Between a servo motor's stator housing and its encoder cover sits a plate that carries the rear shaft bearing. Datum: shaft axis, housing rear face; z rearward, y up, x right seen from behind. Millimetres.
- Housing and cover: 42 square outside, 36 bores, one 34 x 1 O-ring each.
- Bearing: 6 x 15 x 5, z -2.6 to 2.4, sliding, 33 N radial; wave spring behind it, 2.6 long, 25 N.
- Rotating hub: Ø13, from z 7.
- Housing screws: four M2 cap screws, Ø40.6 circle from 28.5°. Cover screws: four M2, Ø42 from -30°.
- Encoder ring: Ø31.9, on the rear face; three M2, Ø26.4 from 90°; dowel Ø1.4 x 2 at radius 14.8, 270°.
- Hood screw: M2 from the top (y 21) at x -4.7, z 2.3, reaching 2.6.
- An earth lead with M2.5 ring lug comes from the front and ends on the rear.
- M3 bolts, Ø45 from 45°, are tightened past the plate with a 2.5 key.
- 20,000 yearly.

Several neighbours locate on this plate, so it is an A380 die casting, turned from both sides, drilled and tapped.

The spring ends at z 5 and the hub starts at z 7, so I make the plate 6 mm thick: 1 mm of floor behind the spring and 1 mm of air to the hub. The bearing slides in a 15.01 mm seat inside a 19 mm boss, whose wall is 2 mm at its root. Round the boss a cast pocket leaves a 4 mm web and room for leads; its sides have 4° of draft.

Spigots 2.6 mm long on both faces carry the O-rings in 34.4 mm grooves, which squeezes the 1 mm cord to 0.8. The rear spigot is hollow, 32 mm inside, and centres the encoder ring.

Housing screws sink in counterbores 2.3 mm deep, so the cover seats flat. A 6 mm hole passes the earth lug to a screw in sight on the rear. Corners are cut back to 12.8 mm with a 4 mm chamfer at the root, which clears the key.

The part in CadQuery (millimetres):

```python
"""Bearing plate, with z = 0 on the housing's rear face. A station is a distance behind the motor's mounting face, which lies 47 ahead of z = 0."""

from math import cos, radians, sin, tan
import cadquery as cq

FRAME = 42
HALF = FRAME / 2
RELIEF, RELIEF_ROOT = 12.8, 4  # corner reliefs: the flat ones clear the key of an M3 ISO 4762 bolt
HOUSING_END = 47
PLATE_END = 53
PLATE_T = PLATE_END - HOUSING_END
PLATE_EDGE = 1
RELIEF_BLEND = 1
OUTER_DRAFT = 1.5
POCKET_DRAFT = 4
LEAD_IN = 0.3
BORE = 36  # of the housing and the cover; each takes one of the plate's spigots
SPIGOT_D = BORE - 0.03
SPIGOT_L = 2.6
O_GROOVE_D = 34.4
O_GROOVE_W = 1.3
SCREW_CIRCLE, PINWHEEL = 42, 30
PLATE_SCREW_CIRCLE, PLATE_PINWHEEL, COUNTERBORE_D, COUNTERBORE_DEPTH = 40.6, 28.5, 4.3, 2.3
PITCH = {2: 0.4, 2.5: 0.45, 3: 0.5}
CLEARANCE = {2: 2.4, 2.5: 2.9}
HOOD_TAP = 3.4
REAR_BEARING = (6, 15, 5)
SEAT_FIT = 0.01
REAR_BEARING_AT = 44.4
REAR_BEARING_END = REAR_BEARING_AT + REAR_BEARING[2]
WAVE_GAP = 2.6
POCKET_D, REAR_BOSS_D, PLATE_WEB, PLATE_OPENING, REGISTER_D = 31.4, 19, 4, 9.5, 32
EARTH_R = 10.8
EARTH_ANGLE = -4
LUG_HOLE = 6
LUG_HOLE_R = 12.6
LUG_HOLE_ANGLE = 62
PAD_H = 0.2
COLUMN_CIRCLE = 26.4
GUIDE_HOLE = 1.5
GUIDE_CIRCLE = 29.6
DOWEL_ANGLE = 270
GUIDE_L = 2
POWER, ENCODER = 1, -1
HOOD_W = 20.2
NOSE_W = 14
HOOD_LIFT = 1
SCREW_INSET = 3
HOOD_AT = {POWER: (-5.5, 24.5, FRAME + HOOD_LIFT), ENCODER: (5.8, 59.7, FRAME + PAD_H + HOOD_LIFT)}
HOOD_SCREW_AT = {POWER: (9.6, 24.8), ENCODER: (11, 24.2)}


def polar(radius, angle):
    return radius * cos(radians(angle)), radius * sin(radians(angle))


def circle_of(diameter, count, first):
    return [polar(diameter / 2, first + k * 360 / count) for k in range(count)]


def lean(height, draft):
    return height * tan(radians(draft))


COVER_SCREWS = circle_of(SCREW_CIRCLE, 4, -PINWHEEL)
PLATE_SCREWS = circle_of(PLATE_SCREW_CIRCLE, 4, PLATE_PINWHEEL)
ENCODER_SCREWS = circle_of(COLUMN_CIRCLE, 3, 90)
DOWEL = polar(GUIDE_CIRCLE / 2, DOWEL_ANGLE)
EARTH, LUG_WAY = polar(EARTH_R, EARTH_ANGLE), polar(LUG_HOLE_R, LUG_HOLE_ANGLE)


def hood_screws(hand):
    front, rear = HOOD_SCREW_AT[hand]
    return [(hand * (SCREW_INSET - NOSE_W / 2), front), (hand * (HOOD_W - NOSE_W / 2 - SCREW_INSET), rear)]


def under_hood(hand, spot, station):
    """A spot of a hood's plan, on top of the motor piece that begins at this station."""
    x, y, z = HOOD_AT[hand]
    return -(x + spot[0]), z - HOOD_LIFT - HALF, y + spot[1] - station


def relieved_outline(edge, inset=0.0):
    side, relief = HALF - inset, RELIEF - inset
    root = relief + RELIEF_ROOT + inset * (2 - 2 ** 0.5)
    quarter = [(side, relief), (root, relief), (relief, root), (relief, side)]
    points = (
        quarter
        + [(-y, x) for x, y in quarter]
        + [(-x, -y) for x, y in quarter]
        + [(y, -x) for x, y in quarter]
    )
    return (
        cq.Sketch()
        .polygon(points + points[:1])
        .vertices()
        .filter(lambda v: max(abs(v.X), abs(v.Y)) < side - 0.01)
        .fillet(RELIEF_BLEND + inset)
        .reset()
        .vertices()
        .filter(lambda v: max(abs(v.X), abs(v.Y)) > side - 0.01)
        .fillet(edge - inset)
        .reset()
    )


def turned(*corners):
    """A round piece, from the corners (diameter, z) of its half section."""
    return cq.Workplane("XZ").polyline([(d / 2, z) for d, z in corners]).close().revolve(360, (0, 0, 0), (0, 1, 0))


def spigot(shoulder, way):
    """Corners of a spigot, from the O-ring groove at its shoulder to its lead-in."""
    land, end = shoulder + way * O_GROOVE_W, shoulder + way * SPIGOT_L
    return [(O_GROOVE_D, shoulder), (O_GROOVE_D, land), (SPIGOT_D, land),
            (SPIGOT_D, end - way * LEAD_IN), (SPIGOT_D - 2 * LEAD_IN, end)]


def drill_depth(thread, depth):
    return depth + 2 * PITCH[thread]


def tapped_hole(thread, depth):
    """A tapped hole down from z = 0, with its tap drill and the drill's point."""
    core, drilled = thread - PITCH[thread], drill_depth(thread, depth)
    return turned((0, 0), (thread, 0), (thread, -depth), (core, -depth), (core, -drilled), (0, -drilled - lean(core / 2, 20)))


def plate_pocket():
    """The ring round the rear bearing's boss, in which the motor lead lies."""
    floor, mouth = PLATE_T - PLATE_WEB, -SPIGOT_L - 1
    flare = 2 * lean(floor - mouth, POCKET_DRAFT)
    return (
        turned((REAR_BOSS_D, floor), (POCKET_D, floor), (POCKET_D + flare, mouth), (REAR_BOSS_D - flare, mouth))
        .faces(">Z")
        .edges()
        .fillet(0.4)
    )


seat, floor = REAR_BEARING[1] + SEAT_FIT, REAR_BEARING_END + WAVE_GAP - HOUSING_END
rear_end = PLATE_T + SPIGOT_L
plate = (
    cq.Workplane("XY")
    .placeSketch(
        relieved_outline(PLATE_EDGE),
        relieved_outline(PLATE_EDGE, lean(PLATE_T, OUTER_DRAFT)).moved(cq.Location((0, 0, PLATE_T))),
    )
    .loft(ruled=True)
    .union(turned((0, 0), *spigot(0, -1), (0, -SPIGOT_L)))
    .union(turned((REGISTER_D, PLATE_T), *spigot(PLATE_T, 1),
                  (REGISTER_D + 2 * LEAD_IN, rear_end), (REGISTER_D, rear_end - LEAD_IN)))
    .cut(plate_pocket())
    # seat of the floating bearing and its wave spring
    .cut(turned((0, -SPIGOT_L), (seat + 2 * LEAD_IN, -SPIGOT_L), (seat, LEAD_IN - SPIGOT_L), (seat, floor),
                (PLATE_OPENING, floor), (PLATE_OPENING, PLATE_T), (0, PLATE_T)))
)

rear_face = cq.Workplane("XY", origin=(0, 0, PLATE_T))
plate = (
    plate.copyWorkplane(rear_face)
    .pushPoints(PLATE_SCREWS)
    .cboreHole(CLEARANCE[2], COUNTERBORE_D, COUNTERBORE_DEPTH)
    .copyWorkplane(rear_face)
    .pushPoints(COVER_SCREWS + ENCODER_SCREWS)
    .hole(2)
    .copyWorkplane(rear_face)
    .pushPoints([EARTH])
    .hole(2.5)
    .copyWorkplane(rear_face)
    .pushPoints([LUG_WAY])
    .hole(LUG_HOLE)
    .copyWorkplane(rear_face)
    .pushPoints([DOWEL])
    .hole(GUIDE_HOLE, GUIDE_L + 0.5)
)

top = tapped_hole(2, HOOD_TAP).rotate((0, 0, 0), (1, 0, 0), -90)
plate = plate.cut(top.translate(under_hood(POWER, hood_screws(POWER)[1], HOUSING_END)))

result = plate
```
